- The right arm of a toy robot, bent at the elbow with the fist held out in front. It doesn't move.
- The robot lies face down in a car: x runs from head to feet, z is height above the floor (its front faces down), y is measured from its middle.
- The body's side is flat at y 19 and 1 mm thick, with two 2.4 mm holes at (x 39.5, z 46.2) and (x 49.5, z 46.6). The body is ABS.
- Free room: x 31 to 73, y 19 to 30, z 30 to 52, less two corners. Above z 48 the car's side leans in, to y 24 at z 52. And as the car opens, its nose turns about (x 58, z 52) and sweeps the lower front corner, beyond 28 mm from there.
- Only the outside is seen, when the car stands open.
- It must not come off in a child's fingers or in a fall from 1.5 m.
- 300,000 a year, as cheap as can be.

With no joint to make, the arm is one ABS moulding cemented to the ABS body. Two pegs, 2.26 mm across and 2.2 mm long, go through the body's wall. One would locate it; the second, 10 mm away, stops it turning while the cement sets.

The side toward the body is never seen, so that is where I hollow it. The shoulder cap stands 6.8 mm out and is cored 4.8 mm deep. Upper arm and fist stand 4.2 and 4.4 mm out, with a channel 2.6 mm deep. That leaves an outer skin of about 2 mm or less instead of thick lumps that would sink on the visible face. Each peg stands on its own post inside the hollow, and a thin rib ties the rear post to the walls. The posts are solid, about 3.4 mm thick where they meet a skin of 1.6 to 2 mm, so each can still leave a shallow sink mark outside. I accept those two marks rather than weaken the pegs by coring them.

The elbow turns the forearm down toward z 33.6, and three slots mark the fingers. With a flat inner face as parting line, the mould simply opens sideways.

The part in CadQuery (millimetres):

```python
"""Right arm."""

import math
import cadquery as cq

SLIP = 0.14
SHOULDER, ARM_PEG, SHOULDER_Y, SHOULDER_D = (39.5, 46.2), (49.5, 46.6), 19.1, 2.4  # two pegs hold each arm
Z = cq.Vector(0, 0, 1)


def rect(u0, u1, v0, v1, radius=0):
    return [(u0, v0, radius), (u1, v0, radius), (u1, v1, radius), (u0, v1, radius)]


def outline(corners, level, inset=0.0):
    """Lines and arcs through corners (x, z) or (x, z, radius) at y = level, drawn in by inset all round."""
    points = [cq.Vector(c[0], c[1], 0) for c in corners]
    hand = math.copysign(1, sum(a.cross(b).z for a, b in zip(points, points[1:] + points[:1])))
    ends = []
    for k, p in enumerate(points):
        come, go = (p - points[k - 1]).normalized(), (points[(k + 1) % len(points)] - p).normalized()
        turn = math.atan2(come.cross(go).z, come.dot(go))
        inward = Z.cross(come + go).normalized() * hand
        p = p + inward * (inset / math.cos(turn / 2))
        radius = corners[k][2] if len(corners[k]) > 2 else 0
        if radius:
            radius = max(radius - inset * hand * math.copysign(1, turn), 0.1)
            run = radius * math.tan(abs(turn) / 2)
            crown = p + (go - come).normalized() * (radius / math.cos(turn / 2) - radius)
            ends.append([p - come * run, crown, p + go * run])
        else:
            ends.append([p])
    ends = [[(p.x, p.y) for p in group] for group in ends]
    path = cq.Workplane("XZ", origin=(0, level, 0)).moveTo(*ends[0][0])
    for group, following in zip(ends, ends[1:] + ends[:1]):
        if len(group) == 3:
            path = path.threePointArc(group[1], group[2])
        path = path.lineTo(*following[0])
    return path.close().val()


def stack(*levels):
    """A faceted solid through (corners, level) or (corners, level, inset)."""
    return cq.Workplane(obj=cq.Solid.makeLoft([outline(*level) for level in levels], True))


def prism(corners, start, end, draft, inset=0.0):
    """The outline run from start to end; it narrows by draft degrees on its way."""
    return stack((corners, start, inset), (corners, end, inset + abs(end - start) * math.tan(math.radians(draft))))


def peg(at, diameter, start, end, draft=0.0):
    """A round boss or hole from start to end; it narrows by draft degrees on its way."""
    base, along, length = cq.Vector(at[0], start, at[1]), cq.Vector(0, end - start, 0), abs(end - start)
    if draft:
        tip = diameter / 2 - length * math.tan(math.radians(draft))
        return cq.Workplane(obj=cq.Solid.makeCone(diameter / 2, tip, length, base, along))
    return cq.Workplane(obj=cq.Solid.makeCylinder(diameter / 2, length, base, along))


def stud(at, diameter, start, end):
    """A peg with a lead-in at its end."""
    neck = end - math.copysign(0.35, end - start)
    return peg(at, diameter, start, neck).union(peg(at, diameter, neck, end, 35))


def make_right_arm():
    """Shoulder cap, bent arm and fist, hollow on the side of the body."""
    y = SHOULDER_Y
    upper = [(43, 43.4), (61.5, 44, 1), (63, 38.6), (69.6, 38.6), (69.4, 48, 2), (65.5, 50.8, 2), (43, 50.4)]
    cap = [(33.6, 42, 3), (38, 38.6, 3), (46.5, 40.4, 1.5), (46.5, 50.6, 1.5), (33.6, 50.6, 4)]
    fist = rect(62.6, 70.4, 33.6, 39.2, 1.8)
    arm = (
        stack((upper, y), (upper, y + 3, 0.1), (upper, y + 4.2, 1.1))
        .union(stack((cap, y), (cap, y + 4.6, 0.2), (cap, y + 6.8, 2.2)))
        .union(stack((fist, y), (fist, y + 3.2, 0.1), (fist, y + 4.4, 1.1)))
    )
    fingers = cq.Workplane("XZ", origin=(66.5, y + 5, 34.7)).rarray(1.3, 1, 3, 1).rect(0.6, 3.4).extrude(1.1)
    arm = arm.cut(fingers)

    channel = [(44, 44.8), (62.6, 45.3), (64.2, 39), (64.2, 35.2), (68.4, 35.2), (68.2, 47.2), (65, 49.4), (44, 49.2)]
    rib = cq.Workplane("XY").box(1.2, 7, 6).translate((49.5, y + 2.5, 47))
    hollow = (
        prism(cap, y, y + 4.8, 2, 1.2)
        .union(prism(channel, y, y + 2.6, 2))
        .cut(peg(SHOULDER, 3.2, y - 1, y + 6, -1))
        .cut(peg(ARM_PEG, 3.2, y - 1, y + 6, -1).union(rib))
    )
    arm = arm.cut(hollow)

    for at in (SHOULDER, ARM_PEG):
        arm = arm.union(stud(at, SHOULDER_D - SLIP, y, y - 2.2))
    return arm


result = make_right_arm()
```
